This link joins a robot's shoulder to its elbow, on one side. Datum: shoulder axis; x forward, z toward the elbow, y outward from the robot's middle plane; mm.

- Shoulder output: Ø112 pilot, face y 126, nine M10 on Ø84, 25 mm washers. Fixed case: Ø159 to y 104, its screw heads to y 110, Ø135 to y 121.
- Elbow output at z 560: Ø94 pilot, face y 104, nine M8 on Ø66. Case: Ø133 to y 82, its screw heads to y 87, Ø113 to y 99.
- The turret's cover reaches y 111.
- Ø24 harness enters the outer side at (32, 130) and leaves on the elbow axis, through a guide on two M5 spacers at (±34.6, 525).
- Zero plates, which mark the upright pose, on two M3 each, 18 apart along z: x 102, y 113, z 0 and x 71.5, y 86.5, z 560.
- Bumper, 34 × 40: (67, 465), seat y 115, M8 at z 473; 15 kN rearward.
- Stop pad: face x −26, y 97, M4 at z 456 and 472; 25 kN forward.
- Stop post: axis 147 from the datum; its Ø56 buffer, y 134 to 154, meets the rear edge at (−60, 110) and the front edge at (104, 67): 33 kN. In a crash the post bends, the arm runs on by 11°, and the rear contact slides up to z 133.
- Peaks: 1,020 N m shoulder, 600 N m elbow.
- 300 a year; weld spatter.

Because the load hangs to one side, the arm is twisted as well as bent. A box section suits both: 97 mm deep from y 114 to 211, with 8 mm walls, sand cast in A356 round one core. The inner face clears the cover by 3 mm. The harness climbs inside, and a long window in the outer face gives access to it. The window leaves the box open over 343 mm, since its cover lies on a gasket and carries no shear. That stretch twists more easily than a closed box would, and relies on the closed ends to hold it.

The lower hub's web is 15 mm thick. Its nine M10 screws, at 30 kN each, hold 9 × 30 kN × 0.12 × 42 mm = 1,360 N m by friction, above the 1,020 N m peak. A bare screw head would press the aluminium with about 280 MPa; the 25 mm washers bring this down to 76 MPa, so the spot face is made wide enough for them. The upper web is 13 mm.

Cast lugs run down from the top hub behind bumper and pad. They take the thrust, and the screws only hold the blocks in place.

The rear wall, 8.5 mm thick elsewhere, is thickened for the stop post. The post presses it at z 110, where it spans the hollow, about 20 mm from both the hollow's lower end and the inner face. If each of these takes half of the 33 kN over a width of 60 mm, a wall of 8.5 mm would be bent with 16.5 kN × 20 mm / (60 × 8.5² / 6 mm³) = 460 MPa, and A356-T6 yields at about 170 MPa. As the post bends, the contact slides up to z 133, too far from the lower end for its help. The wall then carries the load alone between the inner and outer faces, 22 and 59 mm away, and is bent with 33 kN × 22 mm × 59 mm / 81 mm = 529 N m. At 8.5 mm that would be 529 N m / (60 × 8.5² / 6 mm³) = 730 MPa. So this wall is thickened inward to 25 mm from z 92 to z 165, which brings the stress down to 529 N m / (60 × 25² / 6 mm³) = 85 MPa. Above that it thins back to 8.5 mm by z 190. The foundry sets a chill against the thick stretch, so that it freezes without pores.

The model, in build123d:

```python
"""Lower arm."""

import functools
import math
from typing import NamedTuple
from build123d import *

ARM_LENGTH = 560
DRAFT = 1.5  # degrees, on the sand castings
LEAD_IN = 0.5
HEAVY_WASHER = {8: (8.4, 21), 10: (10.5, 25)}
PITCH = {3: 0.5, 4: 0.7, 5: 0.8, 6: 1, 8: 1.25, 10: 1.5, 12: 1.75, 16: 2}
CLEAR = {3: 3.4, 4: 4.5, 5: 5.5, 6: 6.6, 8: 9, 10: 11}
ARM_IN, ARM_PART, ARM_OUT, ARM_EDGE, ARM_ROUND, ARM_WALL = 114, 126, 211, 11, 8, 8
HUB_R, HUB_FACE, TOP_HUB_R, TOP_HUB_FACE = 98.5, 105, 74.5, 79
HUB_COLLAR = (108, 110, 118)  # raised rim round the lower hub: its face, its radius, and where it has blended into the arm
BOW_FRONT, BOW_REAR = 2100, 600  # radii of the two edges; the front one passes the foot at the end of the shoulder's range
ARM_SLOPES = [(-110, 132), (42, ARM_OUT), (478, ARM_OUT), (556, 138), (645, 134.5)]  # z and y along the outer face
HUB_POCKETS, HUB_WEBS = [(0, 80, 143), (ARM_LENGTH, 56, 127)], (141, 117)  # z, radius and floor of the pockets round the hub screws, and where these bear
ARM_ROOM, ARM_RIBS, ARM_RIB_H, ARM_HARNESS_X = (92, 492), (215, 345), 14, 43
POST_WALL = [(-90, 82, 0), (-41, 82, 0), (-16, 165, 10), (-34, 200, 0), (-90, 200, 0)]  # makes the rear wall 25 thick where the stop post meets it: x, z and radius of its corners
DUCT_LINE, DUCT_W, DUCT_RIM, DUCT_FACE = [(32, 130), (48, 275), (33, 415)], 58, 15, 213  # cable window in the outer face
ARM_OUTLET_Y, TOP_HUB_SPOT = 158, 110  # where the harness enters the pocket of the top hub, and the milled floor there
SPACER = (5, 8, 70)
SPACER_CIRCLE = 98
STOP_LUG = (-27, 0, -112, -80)
STOP_FACE = 86
LUG_WEB, BUMPER_BOSS = (-24, -4, -86, -62, 92), (44, 74, -71, -44, 98)  # from the top hub to the lug and to the bumper: x and z from axis 3, and their face
BUMPER_LUG = (28, 53, -113, -50, 88)  # runs from the top hub down the bumper's back and takes its thrust: x and z from axis 3, and its face
BUMPER = (34, 40, 27)
BUMPER_AT = (67, -95)
ZERO_PAD = (102, 36, 134)  # pad on the lower hub: its face, half height and outer end
ZERO_HOLES = 18


class Cycloid(NamedTuple):
    flange: float
    flange_t: float
    bolts: float
    screw: int
    body: float
    spigot: float
    back: float
    back_length: float
    front: float
    carrier: float
    output: float
    output_bolts: float
    output_screw: int
    gear: float
    ratio: float


SHOULDER_RV = Cycloid(159, 20, 148, 6, 135, 9.5, 112, 23.5, 37, 112, 42, 84, 10, 32, 105)
ELBOW_RV = Cycloid(133, 18, 123, 5, 113, 7.5, 78, 22, 35, 94, 40, 66, 8, 28, 107.66)
SHOULDER_SEAT = 84
ELBOW_SEAT = 64
BUNG_HOLE = 36
BRANCH_D = 24
TIE_EYE = 7


def polar(radius, angle):
    return radius * math.cos(math.radians(angle)), radius * math.sin(math.radians(angle))


def ring_of(circle, count, start=0, centre=(0, 0)):
    """Points on a bolt circle of that diameter."""
    return [(centre[0] + u, centre[1] + v) for u, v in (polar(circle / 2, start + 360 * k / count) for k in range(count))]


def grid_of(across, along, centre=(0, 0)):
    """The corners of a rectangle, or the ends of a line."""
    return [(centre[0] + u, centre[1] + v) for u in sorted({-across / 2, across / 2}) for v in sorted({-along / 2, along / 2})]


def lean(height):
    return height * math.tan(math.radians(DRAFT))


def way_of(way):
    return Vector(*[float(way[0] + "1") * (axis == way[1]) for axis in "XYZ"])


def facing(way, level, at=(0, 0)):
    """The plane that looks along way ("+X" to "-Z") at that level; at gives its origin in the two other axes."""
    k = "XYZ".index(way[1])
    return Plane((*at[:k], level, *at[k:]), (0, 1, 0) if way[1] == "X" else (1, 0, 0), way_of(way))


def side_plane(y=0):
    """Sketch plane with the robot's X and Z as its axes; it looks toward -Y."""
    return facing("-Y", y)


def turned(corners, plane=Plane.XY):
    """A body of revolution about the plane's normal, from corners (radius, height)."""
    with BuildPart() as part:
        with BuildSketch(Plane(plane.origin, plane.x_dir, -plane.y_dir)):
            Polygon(*corners, align=None)
        revolve(axis=Axis(plane.origin, plane.z_dir))
    return part.part


def rounded_outline(corners):
    """A face through corners (u, v, radius)."""
    with BuildSketch() as outline:
        Polygon(*[c[:2] for c in corners], align=None)
        for u, v, radius in corners:
            if radius:
                fillet(outline.vertices().sort_by_distance((u, v))[0], radius)
    face = outline.sketch.face()
    return face if face.normal_at().Z > 0 else -face


def between(edges, axis, low, high):
    """The edges that lie wholly within that stretch of an axis."""
    k = "XYZ".index(axis)
    return [e for e in edges if low <= tuple(e.bounding_box().min)[k] and tuple(e.bounding_box().max)[k] <= high]


class Holes(NamedTuple):
    """A pattern of holes in the face that looks along way. depth: of full thread or diameter; sink: a counterbore's diameter and depth."""
    way: str
    level: float
    points: list
    d: float
    depth: float
    kind: str = "drill"  # or "tap", "ream"
    through: bool = False
    sink: tuple = (0, 0)
    fine: float = 0  # pitch of a fine thread

    @property
    def pitch(self):
        return self.fine or PITCH[self.d]

    @property
    def core(self):
        return round((self.d - self.pitch) * 20) / 20 if self.kind == "tap" else self.d

    @property
    def drilled(self):
        return self.depth + (0 if self.through else 2.5 * self.pitch if self.kind == "tap" else 0)

    def places(self, above=0):
        """Where the screws' heads bear, that far above the face or the counterbore's floor."""
        return [facing(self.way, self.level, point).offset(above - self.sink[1]).location for point in self.points]

    def cutter(self):
        corners = [(0, 1), *([(self.sink[0] / 2, 1), (self.sink[0] / 2, -self.sink[1])] if self.sink[0] else [])]
        corners += [(self.d / 2, -self.sink[1] if self.sink[0] else 1), (self.d / 2, -self.depth - self.through)]
        if self.drilled > self.depth:
            corners += [(self.core / 2, -self.depth), (self.core / 2, -self.drilled)]
        shape = turned([*corners, (0, corners[-1][1])])
        return [facing(self.way, self.level, point).location * shape for point in self.points]

    def threads(self):
        return [{"male": False, "d": self.d, "pitch": self.pitch, "from": place.position, "to": place.position - way_of(self.way) * self.depth} for place in self.places()]


class Seat(NamedTuple):
    """A stepped bore in the face that looks along way. steps: diameter and the level of its floor; fits: the diameters that are H7, with a lead-in."""
    way: str
    level: float
    at: tuple
    steps: list
    fits: tuple = ()

    def depths(self):
        return [(d, abs(floor - self.level)) for d, floor in self.steps]

    def cutter(self):
        corners, top = [(0, 0)], 0
        for d, depth in self.depths():
            corners += [(d / 2 + LEAD_IN, -top), (d / 2, -top - LEAD_IN)] if d in self.fits else [(d / 2, -top)]
            corners.append((d / 2, -depth))
            top = depth
        return [turned([(0, 1), (corners[1][0], 1), *corners[1:], (0, -top)], facing(self.way, self.level, self.at))]


class Flat(NamedTuple):
    """A milled face that looks along way: its middle and size in the two other axes, and how much metal may stand above it."""
    way: str
    level: float
    at: tuple
    size: tuple
    stock: float = 6
    flank: str = ""  # the axis of a 10 mm mill that cuts it with its flank
    corner: float = 5.5

    def cutter(self):
        plane = facing(self.way, self.level, self.at)
        with BuildPart() as block:
            with BuildSketch(plane):
                Rectangle(*self.size) if self.flank else RectangleRounded(*self.size, self.corner)
            extrude(amount=self.stock)
            if self.flank:
                fillet(block.edges().filter_by(plane).filter_by(Axis((0, 0, 0), way_of("+" + self.flank))).group_by(Axis(plane.origin, plane.z_dir))[0], 5)
        return [block.part]


def machine(*features, frame=Pos()):
    """Cuts holes, seats and flats from the part that is being built; frame: of features on a slanted face."""
    for feature in features:
        add([frame * cutter for cutter in feature.cutter()], mode=Mode.SUBTRACT)


def zero_holes(way, level, at, along, depth=6, through=False):
    """The two threads of a zero plate, whose length runs along the first (0) or second (1) axis of its face."""
    return Holes(way, level, grid_of(ZERO_HOLES * (1 - along), ZERO_HOLES * along, at), 3, depth, "tap", through)


AXIS_3 = (0, ARM_LENGTH)
HUB_BORE = Seat("-Y", HUB_FACE, (0, 0), [(SHOULDER_RV.flange + 3, SHOULDER_SEAT + 28), (SHOULDER_RV.body + 2, SHOULDER_SEAT + SHOULDER_RV.front + 1),
                                         (SHOULDER_RV.carrier, SHOULDER_SEAT + SHOULDER_RV.output)], (SHOULDER_RV.carrier,))
TOP_HUB_BORE = Seat("-Y", TOP_HUB_FACE, AXIS_3, [(ELBOW_RV.flange + 2, ELBOW_SEAT + 25), (ELBOW_RV.body + 2, ELBOW_SEAT + ELBOW_RV.front + 1),
                                                 (ELBOW_RV.carrier, ELBOW_SEAT + ELBOW_RV.output)], (ELBOW_RV.carrier,))
HUB_SPOTS = [Seat("+Y", floor + 8, (0, z), [(d, web)])
             for (z, _, floor), web, d in zip(HUB_POCKETS, HUB_WEBS, (SHOULDER_RV.output_bolts + HEAVY_WASHER[SHOULDER_RV.output_screw][1] + 3, TOP_HUB_SPOT))]
HUB_HOLES = [Holes("+Y", spot.steps[0][1], ring_of(rv.output_bolts, 9, 0, spot.at), CLEAR[rv.output_screw], spot.steps[0][1] - bore.steps[-1][1], through=True)
             for spot, bore, rv in zip(HUB_SPOTS, (HUB_BORE, TOP_HUB_BORE), (SHOULDER_RV, ELBOW_RV))]
HUB_DRAINS = [Holes("+Y", holes.level, [spot.at], 10, holes.depth, "tap", True, fine=1) for holes, spot in zip(HUB_HOLES, HUB_SPOTS)]
SPACER_POINTS = ring_of(SPACER_CIRCLE, 4, 45)[2:]
SPACER_HOLES = Holes("+Y", HUB_WEBS[1], [(x, ARM_LENGTH + z) for x, z in SPACER_POINTS], SPACER[0], 10, "tap")
DUCT_HOLES = Holes("+Y", DUCT_FACE, [(25, 94), (73, 150), (0, 166), (85, 275), (11, 275), (74, 395), (1, 380), (25, 451)], 4, 8, "tap")
ARM_TIE_HOLES = Holes("+Y", ARM_IN + ARM_WALL + ARM_RIB_H + 1, [(ARM_HARNESS_X + BRANCH_D / 2 + TIE_EYE, z) for z in ARM_RIBS], 5, 10, "tap")
ARM_BOND_SPOT = Holes("+Y", ARM_TIE_HOLES.level, [(ARM_TIE_HOLES.points[0][0] + 2, sum(ARM_RIBS) / 2)], 18, 2)
ARM_BOND_HOLE = ARM_TIE_HOLES._replace(level=ARM_BOND_SPOT.level - ARM_BOND_SPOT.depth, points=ARM_BOND_SPOT.points)
GATE_FLAT = Flat("-Z", 2 - HUB_R, (0, ARM_PART), (60, 60))  # where the runner is cut off
BUMPER_MIDDLE, BUMPER_MARGIN = (BUMPER_AT[0], ARM_LENGTH + BUMPER_AT[1]), 5
BUMPER_FLAT = Flat("-Y", ARM_IN + 1, (BUMPER_MIDDLE[0] + BUMPER_MARGIN / 2, BUMPER_MIDDLE[1]), (BUMPER[0] + BUMPER_MARGIN, BUMPER[1] + BUMPER_MARGIN), BUMPER[2] + 1)  # its rear wall is the lug's face
BUMPER_HOLE = Holes("-Y", BUMPER_FLAT.level, [(BUMPER_MIDDLE[0], BUMPER_MIDDLE[1] + 8)], 8, 16, "tap")
STOP_FLAT = Flat("-X", STOP_LUG[0] + 1, (STOP_FACE + 9, ARM_LENGTH + (STOP_LUG[2] + STOP_LUG[3]) / 2), (30, 48), 4)
STOP_HOLES = Holes("-X", STOP_FLAT.level, grid_of(0, 16, (STOP_FACE + 11, STOP_FLAT.at[1])), 4, 10, "tap")
ARM_ZERO_FLATS = [Flat("+X", ZERO_PAD[0], (HUB_FACE + 15, 0), (40, 2 * ZERO_PAD[1] + 12), flank="Y"), Flat("+X", 71.5, (TOP_HUB_FACE + 6, ARM_LENGTH), (24, 56))]
ARM_ZEROS = [zero_holes("+X", ZERO_PAD[0], (HUB_FACE + 8, 0), 1), zero_holes("+X", ARM_ZERO_FLATS[1].level, (TOP_HUB_FACE + 7.5, ARM_LENGTH), 1, 5, True)]


def arm_outline(inset=0):
    """Both hubs, joined by a convex arc in front and a concave arc behind."""
    def touches(radius, side):
        a, b = radius + side * HUB_R, radius + side * TOP_HUB_R
        z = (a * a - b * b + ARM_LENGTH ** 2) / (2 * ARM_LENGTH)
        centre, hubs = Vector(-math.sqrt(a * a - z * z), z), (Vector(0, 0), Vector(0, ARM_LENGTH))
        return [centre + (hub - centre).normalized() * (radius + side * inset) for hub in hubs]

    front, rear = touches(BOW_FRONT, -1), touches(BOW_REAR, 1)
    with BuildSketch() as outline:
        with BuildLine():
            RadiusArc(*front, inset - BOW_FRONT)
            ThreePointArc(front[1], (0, ARM_LENGTH + TOP_HUB_R - inset), rear[1])
            RadiusArc(*rear, -BOW_REAR - inset)
            ThreePointArc(rear[0], (0, inset - HUB_R), front[0])
        make_face()
    return outline.sketch


def duct_outline(rim=0):
    """The cable window in the arm's outer face, which follows its bow."""
    with BuildSketch() as outline:
        with BuildLine(mode=Mode.PRIVATE) as line:
            ThreePointArc(*DUCT_LINE)
        SlotArc(line.edge(), DUCT_W + 2 * rim)
    face = outline.sketch.face()
    return face if face.normal_at().Z > 0 else -face


def hub_collar():
    """The raised rim round the lower hub, which blends into the arm's inner face and ends at its edges."""
    face, rim, reach = HUB_COLLAR
    with BuildPart() as bounds:
        with BuildSketch(side_plane(ARM_PART - 1)):
            add(arm_outline(1.2))
        extrude(amount=ARM_PART - face, taper=DRAFT)
        fillet(bounds.edges().group_by(Axis.Y)[0], ARM_EDGE)
    with BuildPart() as collar:
        with BuildSketch():
            add(rounded_outline([(HUB_R - 9, face, 0), (rim, face, 4), (reach - 4, ARM_IN - 0.5, 8), (reach + 4, ARM_IN + 1, 0), (reach + 4, ARM_PART - 2, 0), (HUB_R - 9, ARM_PART - 2, 0)]))
        revolve(axis=Axis.Y)
        add(bounds.part, mode=Mode.INTERSECT)
    return collar.part


@functools.cache
def arm_outside(stock=0):
    with BuildPart() as arm:
        with BuildSketch(side_plane(ARM_PART - 30)):
            add(arm_outline(-lean(30)))
        extrude(amount=ARM_PART - ARM_OUT - 35, taper=DRAFT)
        with BuildSketch(Plane.YZ):
            add(rounded_outline([(60, ARM_SLOPES[0][0], 0), *[(y, z, 60 if 0 < z < 600 else 0) for z, y in ARM_SLOPES], (60, ARM_SLOPES[-1][0], 0)]))
        extrude(amount=200, both=True, mode=Mode.INTERSECT)
        fillet([e for e in between(arm.edges(), "Y", ARM_PART, ARM_OUT + 1) if e.geom_type != GeomType.LINE], ARM_ROUND)
        split(bisect_by=side_plane(ARM_PART), keep=Keep.BOTTOM)
        with BuildPart() as inner:
            with BuildSketch(side_plane(ARM_PART)):
                add(arm_outline())
            extrude(amount=ARM_PART - ARM_IN, taper=DRAFT)
            fillet(inner.edges().group_by(Axis.Y)[0], ARM_EDGE)
        for z, radius, face in ((0, HUB_R, HUB_FACE), (ARM_LENGTH, TOP_HUB_R, TOP_HUB_FACE)):
            high = ARM_PART - 1
            add(turned([(0, face - stock), (radius - 0.6 - (high - face + stock) * 0.02, face - stock), (radius - 0.6, high), (0, high)], Plane((0, 0, z), (0, 0, -1 if z else 1), (0, 1, 0))))
        add(hub_collar())
        with BuildSketch(side_plane(ARM_PART)) as pad:  # pad of the zero plate
            Polygon((70, -ZERO_PAD[1]), (ZERO_PAD[0] + 2, -ZERO_PAD[1]), (ZERO_PAD[0] + 2, ZERO_PAD[1]), (70, ZERO_PAD[1]), align=None)
        extrude(amount=ARM_PART - HUB_FACE - 0.5, taper=DRAFT)
        extrude(pad.sketch, amount=ARM_PART - ZERO_PAD[2], taper=DRAFT)
        x0, x1, z0, z1 = STOP_LUG
        with BuildSketch(side_plane(ARM_PART - 2)):
            with Locations(((x0 + x1) / 2 - 1, ARM_LENGTH + (z0 + z1) / 2)):
                RectangleRounded(x1 - x0 + 2, z1 - z0, 4)
        extrude(amount=ARM_PART - 2 - STOP_FACE, taper=DRAFT)
        for x0, x1, z0, z1, face in (LUG_WEB, BUMPER_BOSS, BUMPER_LUG):
            with BuildSketch(side_plane(ARM_PART - 2)):
                with Locations(((x0 + x1) / 2, ARM_LENGTH + (z0 + z1) / 2)):
                    RectangleRounded(x1 - x0, z1 - z0, 4)
            extrude(amount=ARM_PART - 2 - face, taper=DRAFT)
        with BuildSketch(side_plane(ARM_OUT - 3)):
            add(duct_outline(DUCT_RIM + 1))
        extrude(amount=ARM_OUT - 3 - DUCT_FACE - stock, taper=DRAFT)
        for z, radius, floor in HUB_POCKETS:
            with BuildPart(mode=Mode.SUBTRACT) as pocket:
                add(turned([(0, floor), (radius, floor), (radius + lean(70), floor + 70), (0, floor + 70)], facing("+Y", 0, (0, z))))
                fillet(pocket.edges().group_by(Axis.Y)[0], 8)
    return arm.part


@functools.cache
def arm_room():
    floor, roof, (start, end) = ARM_IN + ARM_WALL, ARM_OUT - ARM_WALL, ARM_ROOM
    with BuildPart() as room:
        with BuildSketch(side_plane(floor)):
            add(arm_outline(ARM_WALL + 1))
        extrude(amount=floor - roof)
        with BuildSketch(Plane.YZ):
            ribs = [corner for z in ARM_RIBS for corner in ((floor + 0.1, z - 4, 4), (floor + ARM_RIB_H, z - 3, 2), (floor + ARM_RIB_H, z + 3, 2), (floor + 0.1, z + 4, 4))]
            add(rounded_outline([(floor + 0.1, start, 6), *ribs, (floor + 0.1, end - 40, 5), (floor + 16, end - 36, 5), (floor + 16, end, 6), (roof - 18, end, 10), (roof - 0.1, end - 20, 20), (roof - 0.1, start, 6)]))
        extrude(amount=200, both=True, mode=Mode.INTERSECT)
        with BuildSketch(side_plane(ARM_TIE_HOLES.level)):  # bosses of the cable ties and the earth wire
            with Locations(*ARM_TIE_HOLES.points, *ARM_BOND_HOLE.points):
                Circle(8)
        extrude(amount=ARM_RIB_H + 2, mode=Mode.SUBTRACT)
        with BuildSketch(side_plane(floor - 1)):  # thick rear wall for the stop post
            add(rounded_outline(POST_WALL))
        extrude(amount=floor - roof - 2, mode=Mode.SUBTRACT)
        with BuildSketch(side_plane(DUCT_FACE + 1)):
            add(duct_outline())
        extrude(amount=DUCT_FACE - roof + 3)
        with BuildSketch(facing("+Z", end - 6, (0, ARM_OUTLET_Y))):  # outlet into the pocket of the top hub
            Circle(BUNG_HOLE / 2)
        extrude(amount=30)
    return room.part


with BuildPart() as arm:
    add(arm_outside())
    add(arm_room(), mode=Mode.SUBTRACT)
    machine(HUB_BORE, TOP_HUB_BORE, *HUB_SPOTS, GATE_FLAT, BUMPER_FLAT, STOP_FLAT, *ARM_ZERO_FLATS)
    machine(*HUB_HOLES, *HUB_DRAINS, SPACER_HOLES, DUCT_HOLES, ARM_TIE_HOLES, ARM_BOND_SPOT, ARM_BOND_HOLE, BUMPER_HOLE, STOP_HOLES, *ARM_ZEROS)

result = arm.part
```
